Adjusting rod of a cattle headgate, outer body, 300 a year. It carries up to 29 kN of pull from an end flange to an eye bar, and guides a sliding nut.

All positions run along its axis from the nut's cross pin at its zero setting, which is 5 mm from mid-travel, toward the eye bar:
- flange face at +116 mm;
- nut 43 mm in diameter, reaching 22 mm behind its pin. It moves from −18 to +28 mm and must not turn;
- the nut's 20 mm pin sticks out on both sides into lever cheeks 54 mm apart;
- a 41.5 mm coil spring between nut and flange;
- an 8 mm stop pin across the body at −44 mm, at right angles to the nut's pin;
- the eye bar lies along the outside from −317 mm outward. Its pivot is at −492 mm, and the body must end before −470 mm.

It is outdoors, and is to be coloured so that users find the adjuster.

A round tube guides the nut, holds the spring and carries the pull in one piece. S355 tube of 52 × 4 mm fits between the cheeks with 1 mm on each side, and its 44 mm bore clears the nut by 0.5 mm all round.

It is sawn to 517 mm, so it ends at −401 mm and leaves 84 mm beside the eye bar for welding.

Two opposite slots, milled 20.6 mm wide, let the nut's pin slide and stop the nut from turning. The extra 0.6 mm leaves room for powder coat. Their ends are round, and they run past the nut's travel at both ends.

The weakest section is at the stop pin's hole, where the slots also cut the wall: 29,000 N on about 370 mm² is 78 MPa of direct pull. The eye bar's offset adds bending, which a load test must check.

CAD program (CadQuery, mm):

```python
"""Housing."""

import cadquery as cq

HOUSING_D, HOUSING_WALL, HOUSING_LENGTH, FLANGE_AT = 52, 4, 517, 116  # flange face at 116: the hand crank beyond it turns clear of the lever, also with the gate open
SLOT_FROM, SLOT_TO, SLOT_W = -42, 84, 20.6
NUT_TAIL = 22
NECK_NARROW = -18
STOP_PIN = (8, 50, 1.5, 1.8)
STOP_PIN_AT = NECK_NARROW - NUT_TAIL - STOP_PIN[0] / 2

housing = (
    cq.Workplane("XY", origin=(0, 0, FLANGE_AT - HOUSING_LENGTH))
    .circle(HOUSING_D / 2)
    .circle(HOUSING_D / 2 - HOUSING_WALL)
    .extrude(HOUSING_LENGTH)
)

slot = (
    cq.Workplane("YZ", origin=(0, 0, (SLOT_FROM + SLOT_TO) / 2))
    .slot2D(SLOT_TO - SLOT_FROM + SLOT_W, SLOT_W, 90)
    .extrude(HOUSING_D, both=True)
)

stop_pin_hole = (
    cq.Workplane("XZ", origin=(0, 0, STOP_PIN_AT))
    .circle(STOP_PIN[0] / 2)
    .extrude(HOUSING_D, both=True)
)

result = housing.cut(slot).cut(stop_pin_hole)
```
